A robot's brake catches a steel star wheel on a motor shaft. The wheel must slip before the gear is harmed. One of these parts lies on each side of the wheel and turns with the shaft. The slip torque must stay between 1.2 and 2.8 N m, whether the faces are oily (friction 0.12) or dry (0.2).

The shaft is 22 mm across with two flats, 20.8 mm apart. Its shoulder, 25 mm across, lies 2 mm below the wheel. The wheel's solid middle is 38 mm across. A disc spring, 36 mm across, presses on the upper part's rim with 380 N. The brake's pin leaves 46 mm of room. The wheel slips rarely, but must do so without seizing. 1,200 a year.

Where the washer touches decides the torque. A plain flat washer might bear only near its bore, at 11 mm radius, and then holds 2 x 0.12 x 380 x 0.011 = 1.0 N m, too little. So one face is relieved by 0.2 mm inside a land 2 mm wide at the rim, from 33 to 37 mm across. At its mean radius of 17.5 mm the pair slips at 1.6 N m oily and 2.7 N m dry, both inside the limits.

The bore has two flats, 21 mm apart, so the washer turns with the shaft and all slip happens at the lands. Phosphor bronze doesn't seize on steel.

The thickness of 2 mm fills the height below the wheel. There the washer stands on the narrow shoulder and is loaded at its rim, so it has to bear bending as well. It is laser cut from sheet, and the relief is milled.

The model, in CadQuery:

```python
"""Large friction washer. It is keyed to the rotor shaft, and only the land at its rim touches the star wheel."""

import cadquery as cq


class Large:
    """J1 to J3. z runs from the seam at the output to the cap; the neck points along +x."""
    shaft_end = 22
    clutch = 36, 0.8, 1.7, 1.3  # disc spring: across, thick, free, fitted; 380 N
    washer, land = 2, 2  # the star wheel slips between two such lands at 1.6 N m if oily (friction 0.12) and 2.7 if dry (0.2): 162 to 270 N m at the joint


WASHER_FLAT, WASHER_PLAY, WASHER_RELIEF = 0.6, 0.1, 0.2  # two flats on the rotor shaft drive the friction washers, which are hollowed inside their lands


def land_bore(s):
    return s.clutch[0] + 1 - 2 * s.land


s = Large

bore = (
    cq.Workplane("XY")
    .circle(s.shaft_end / 2 + 0.15)
    .extrude(s.washer)
    .intersect(
        cq.Workplane("XY")
        .rect(s.shaft_end - 2 * (WASHER_FLAT - WASHER_PLAY), s.clutch[0])
        .extrude(s.washer)
    )
)

result = (
    cq.Workplane("XY")
    .circle((s.clutch[0] + 1) / 2)
    .extrude(s.washer)
    .cut(
        cq.Workplane("XY", origin=(0, 0, s.washer - WASHER_RELIEF))
        .circle(land_bore(s) / 2)
        .extrude(WASHER_RELIEF)
    )
    .cut(bore)
)
```
